Short wall of a rolling under-bed, standing above two of its casters. Datum: lower edge, front end, inner face.

- Front and back walls are 1,010 mm apart; the side fits between them. Its top lines up with the back wall's, 122 mm up.
- Corner uprights with M6 threads touch the inner face, 15 mm from each end, at 36 and 86 mm up.
- Casters are centred 82 mm from each end. Their plates, 52 mm long, span the side's thickness, but a window for the wheel, 15 mm long, lies under its inner 13 mm. They need 3 x 25 mm screws up into the side, 40 mm apart, 7.5 mm from the inner face.
- Inside, above each caster, a block is held by two screws, 60 mm apart, 15 mm up, reaching 12 mm in.
- Bed posts pass 28 mm outside the inner face. Bolt heads are 2.5 mm thick.
- A 2 mm walnut strip covers the top.
- Load: 1,250 N directly over one caster.
- Made in 4,000 a year.

Screws into the lower edge decide the material. MDF splits and strips there, so the side is veneered plywood, 15 mm thick, with 6 mm of wood on each side of a 3 mm screw. That thickness leaves 28 - 15 - 2.5 = 10.5 mm between bolt heads and posts.

The sitter's load goes straight down into the caster plate, around the wheel's window: 1,250 / (15 x 52 - 13 x 15) = 2.1 MPa, even if the inner block carries nothing. Plywood on edge bears several times that.

The board is sawn to 1,010 x 120 mm, and the strip makes up the height. Its ends are hidden between the other walls, so they stay bare. Four 7 mm holes pass through for the M6 bolts. The block's pilot holes are 12 mm deep and stop 3 mm short of the show face. They lie 10 mm along from the caster's pilots, so the screws miss each other.

The model, in FreeCAD:

```python
"""Trundle side.

The origin is at mid-length and mid-thickness, 61 mm above the lower edge.
The inner face looks along +Y; either end can be the front.
"""

import FreeCAD as App
import Part
from FreeCAD import Vector

MATTRESS_W = 990
EDGING = 2  # walnut edging closes the plywood's show edges, thickness
STRIP_W = 28
STRIP_H = 30
STRIP_SCREW_PITCH = 60
WELL_W = MATTRESS_W + 20
SIDE_T = 15
WALL_H = 122
SIDE_BOLT_PITCH = 50
BLOCK_W = 30
BLOCK_Y = (WELL_W - BLOCK_W) / 2
CASTER_Y = WELL_W / 2 - 82
PLATE_HOLES_ALONG = 40
M6 = dict(d=6, pitch=1, hole=7, head=13, key=4, nut_d=10, nut_l=13)  # back and trundle
PILOT = 2.8
BLOCK_SCREW_L = 40
CASTER_SCREW_L = 25
CASTER_PILOT = 2
SIDE_PILOT_DEPTH = BLOCK_SCREW_L - STRIP_W
BOTH = (-1, 1)


def row(count, pitch, middle=0):
    return [middle + (i - (count - 1) / 2) * pitch for i in range(count)]


CASTER_BLOCK_Z = (STRIP_H - WALL_H) / 2
SIDE_BOLTS = [(s * BLOCK_Y, z) for s in BOTH for z in row(2, SIDE_BOLT_PITCH)]
SIDE_SCREW_Y = [y for s in BOTH for y in row(2, STRIP_SCREW_PITCH, s * CASTER_Y)]
CASTER_SCREW_Y = [y for s in BOTH for y in row(2, PLATE_HOLES_ALONG, s * CASTER_Y)]

side = Part.makeBox(
    WELL_W, SIDE_T, WALL_H - EDGING, Vector(-WELL_W / 2, -SIDE_T / 2, -WALL_H / 2)
)

holes = [
    Part.makeCylinder(M6["hole"] / 2, SIDE_T, Vector(x, SIDE_T / 2, z), Vector(0, -1, 0))
    for x, z in SIDE_BOLTS
]
holes += [
    Part.makeCylinder(
        PILOT / 2, SIDE_PILOT_DEPTH, Vector(x, SIDE_T / 2, CASTER_BLOCK_Z), Vector(0, -1, 0)
    )
    for x in SIDE_SCREW_Y
]
holes += [
    Part.makeCylinder(CASTER_PILOT / 2, CASTER_SCREW_L, Vector(x, 0, -WALL_H / 2))
    for x in CASTER_SCREW_Y
]

result = side.cut(holes)
Part.show(result)
```
